The body of a robot's hip and knee drive, holding motor and reducer in line. Depths count back from its front face, angles from the stator's peg.

- Reducer: 124 mm flange on the front face, 108 mm spigot, body 15.8 mm deep; its 16 mm input hub reaches 17.3 mm. Six M4 on 116 mm from 30°; two M2.5 at 45° and 225°; 3 mm dowel at 135°.
- Front rotor bearing, 12 × 21 × 5 mm, 18 to 23 mm deep; the 80 mm rotor turns behind it, from 23.5 mm.
- Stator, 108 mm outside, bonded, 23.5 to 41.5 mm deep; coils 3 mm longer each way. Its 3 mm peg points forward, 47 mm from the axis.
- End shield at 46.5 mm: 108 mm spigot, 1.5 mm long. Seven M4 on 116 mm at 45° steps, none at 0°; 4 mm dowels at ±112.5°.
- Some links hold the drive by its front, some by its back: 220 N m passes between the ends.
- As light as possible; 300 a year.

Reducer, bearing and stator must share one axis, so I turn their seats in 6061-T6 and mill only the holes. The metal also carries the stator's heat to the outside.

A 108 mm bore at each end fits reducer and stator, and the 124 mm outside matches the flange. That leaves an 8 mm wall, which the M4 threads need. Between the threads it is idle weight, so 35 holes of 5.5 mm run 43.5 mm deep from the front and save about 98 g. They stop 3 mm short of the back. Skins of 1.25 mm remain inside and outside; counting only those, 220 N m gives about 4 MPa of shear.

A 2.5 mm web separates reducer from motor. It thickens to a 27 mm boss round the bearing, which is bonded in, and a 3.1 mm hole takes the stator's peg. A small step in the bore stops the stator at its depth.

The model, in CadQuery:

```python
"""Drive housing 124. Its front face lies at Z = -4, depths run toward -Z, and the stator's peg lies toward +X."""

import math
import cadquery as cq


def polar(radius, angle):
    return radius * math.cos(math.radians(angle)), radius * math.sin(math.radians(angle))


def ring(d, count, first=0):
    """Points of a bolt circle."""
    return [polar(d / 2, first + 360 * k / count) for k in range(count)]


PITCH = {2.5: 0.45, 4: 0.7}  # ISO 261
CORE = {2.5: 2.05, 4: 3.3}
PRESS = 0.02
LEAD_IN = 0.5
RETAINER = 0.03
DRILLED = 0.1
DOWEL, KEEPER_DOWEL = 4, 3  # ISO 2338 pins are pressed into one piece and slide in the other
FLANGE = 4
WEB = 2.5
HUB = 3.5
END_TURN = 3
STATOR_PEG = 3
SPIGOT = 1.5
DOWEL_ANGLE = 112.5

d = 124
bolt_circle = 116  # of mount and cover
m = 4
bore = 108  # stator
rotor = 80
stack = 18
gear_bore = 108
gear = 20  # depth of the reducer
length = 73
seat, width = 21 + RETAINER, 5  # bearing 6801
division, drill = 48, 5.5  # division and drill of the holes that lighten the housing

web = -gear - 1 - WEB
hub = web - HUB
stator = web - 1
shield = stator - stack - 2 * END_TURN - 0.5
joint = shield - SPIGOT


def hole(a, b, d, points):
    """Cylinders from z = a to z = b."""
    return cq.Workplane("XY", origin=(0, 0, a)).pushPoints(points).circle(d / 2).extrude(b - a)


def tapped(face, way, points, m, length, grip):
    """The tapped holes of a screwed joint: blind ones are drilled three pitches past the thread."""
    thread = math.ceil(length - grip + 1.5 * PITCH[m])
    core = thread + round(3 * PITCH[m], 1)
    return hole(face, face + way * thread, m, points).union(hole(face, face + way * core, CORE[m], points))


def dowel_seats(face, way, points, m, length, grip):
    """Blind reamed holes in the piece under the face."""
    return hole(face, face + way * (length - grip + 1.5), m - PRESS, points)


front_bolts = ring(bolt_circle, 6, 30)
keeper_bolts = ring(bolt_circle, 2, 45)  # they keep the reducer on a drive that is off its link
keeper_dowel = [polar(bolt_circle / 2, 135)]
base_bolts = ring(bolt_circle, 8)[1:]
base_dowels = [polar(bolt_circle / 2, a) for a in (DOWEL_ANGLE, -DOWEL_ANGLE)]
joints = front_bolts + keeper_bolts + keeper_dowel + base_bolts + base_dowels
wall_holes = [p for p in ring((d + gear_bore) / 2, division) if all(math.dist(p, q) > 2 for q in joints)]

# half section, as (radius, z)
profile = [
    (gear_bore / 2, -FLANGE - 0.3),
    (gear_bore / 2 + 0.3, -FLANGE),
    (d / 2 - LEAD_IN, -FLANGE),
    (d / 2, -FLANGE - LEAD_IN),
    (d / 2, joint + LEAD_IN),
    (d / 2 - LEAD_IN, joint),
    (bore / 2 + LEAD_IN, joint),
    (bore / 2, joint + LEAD_IN),
    (bore / 2, stator - END_TURN),
    (bore / 2 - 1, stator - END_TURN),
    (bore / 2 - 1, hub),
    (bore / 2 - 1.5, hub),
    (bore / 2 - 1.5, web),
    (13.5, web),
    (13.5, hub),
    (seat / 2 + 0.3, hub),
    (seat / 2, hub + 0.3),
    (seat / 2, hub + width),
    (9, hub + width),
    (9, web + WEB),
    (gear_bore / 2 - 3, web + WEB),
    (gear_bore / 2 - 3, -gear),
    (gear_bore / 2, -gear),
]

result = (
    cq.Workplane("XZ")
    .polyline(profile)
    .close()
    .revolve(360, (0, 0, 0), (0, 1, 0))
    .cut(hole(0, joint + 3, drill, wall_holes))
    .cut(hole(web - 1, web + WEB + 0.5, STATOR_PEG + DRILLED, [((bore + rotor) / 4, 0)]))
    .cut(tapped(-FLANGE, -1, front_bolts, m, 12, FLANGE))
    .cut(tapped(-FLANGE, -1, keeper_bolts, 2.5, 6, 1.3))
    .cut(dowel_seats(-FLANGE, -1, keeper_dowel, KEEPER_DOWEL, 10, 3.5))
    .cut(tapped(joint, 1, base_bolts, m, 35, length + joint))
    .cut(dowel_seats(joint, 1, base_dowels, DOWEL, 16, 10.5))
)
```
